Design the push button that frees a limb coupling on an arm prosthesis. Distances run outward from the face of the latch on which it seats.
- An M2.5 stud stands 2.5 mm out of that face and carries the button.
- The button passes a 6.8 mm hole in the shell. The shell's surface round the hole lies 4.2 mm out. The shell is printed in nylon, and the ring that carries the latch is bonded into it with a gap of 0.15 mm all round.
- The latch lets go after 1.66 mm of travel and stops at 2.4 mm, against up to 7 N.
- A fingertip must release it; a knock against a table or door frame must not.
- It is fitted from outside, after the latch is in the shell.
- Rain, sweat and daily handling. 400 a year.

The knock decides the length. A flat object can push the button only until it meets the shell, so the button must stand out by less than the 1.66 mm that frees the latch. At 5.3 mm long it stands out 1.1 mm. A printed shell can come out 0.3 mm low and the ring sit 0.15 mm off centre: the button then stands out 1.55 mm, still 0.11 mm short of release. At 5.7 mm long it would stand out 1.5 mm, and 1.95 mm at worst, where a knock frees the limb. A fingertip is soft and follows it into the hole for the rest, which is 0.56 mm. With the shell 0.3 mm high and the ring off centre the other way, the button stands out only 0.65 mm and the rest is 1.01 mm. Whether a fingertip still frees the latch there must be tried before the length is fixed; if it doesn't, each button must be turned to stand out 1.1 mm from its own shell.

It is a plain 6 mm cylinder, which leaves 0.4 mm all round in the hole. The end is chamfered by 0.8 mm for the finger. Stainless 303 would turn more easily, but its sulphur lets salt sweat pit it. Stainless 316L stands sweat without a coating, and on so small a part the slower turning costs little.

A blind M2.5 thread, 2.8 mm deep, takes the 2.5 mm of stud with 0.3 mm to spare, so the button seats on the latch and not on the stud's end. The core hole goes only two pitches deeper, which calls for a bottoming tap but leaves 0.9 mm of metal under the slot. Since it goes in from outside, a slot 1 mm wide and 0.7 mm deep in the crown takes a screwdriver. Turning, tapping and parting off make nearly all of it in one chucking.

CAD program (FreeCAD, mm):

```python
"""Release button. It must stand out less than the latch catches, so that a knock with something flat frees nothing."""

import FreeCAD as App
import Part
from FreeCAD import Vector

PITCH = {1.6: 0.35, 2: 0.4, 2.5: 0.45, 3: 0.5, 4: 0.7, 5: 0.8}
RELEASE_D = 6
RELEASE_LONG = 5.3
RELEASE_THREAD = 2.8
RELEASE_SLOT = (1, 0.7)
Z = Vector(0, 0, 1)


def tapped(d, start, way, depth):
    """A blind thread for a bottoming tap, with its core hole two pitches deeper."""
    thread = Part.makeCylinder(d / 2, depth, start, way)
    core = Part.makeCylinder((d - PITCH[d]) / 2, depth + 2 * PITCH[d], start, way)
    return thread.fuse(core).removeSplitter()


def turned(profile):
    """The solid of revolution about Z of a profile of radius, Z."""
    points = [Vector(r, 0, z) for r, z in profile]
    face = Part.Face(Part.makePolygon(points + points[:1]))
    return face.revolve(Vector(0, 0, 0), Z, 360)


RELEASE_PROFILE = ((RELEASE_D / 2 - 0.8, RELEASE_LONG), (RELEASE_D / 2, RELEASE_LONG - 0.8), (RELEASE_D / 2, 0))

wide, deep = RELEASE_SLOT
button = turned(((0, RELEASE_LONG), *RELEASE_PROFILE, (0, 0)))
button = button.cut(tapped(2.5, Vector(0, 0, 0), Z, RELEASE_THREAD))
slot = Part.makeBox(2 * RELEASE_D, wide, deep, Vector(-RELEASE_D, -wide / 2, RELEASE_LONG - deep))
button = button.cut(slot)

result = button
Part.show(result)
```
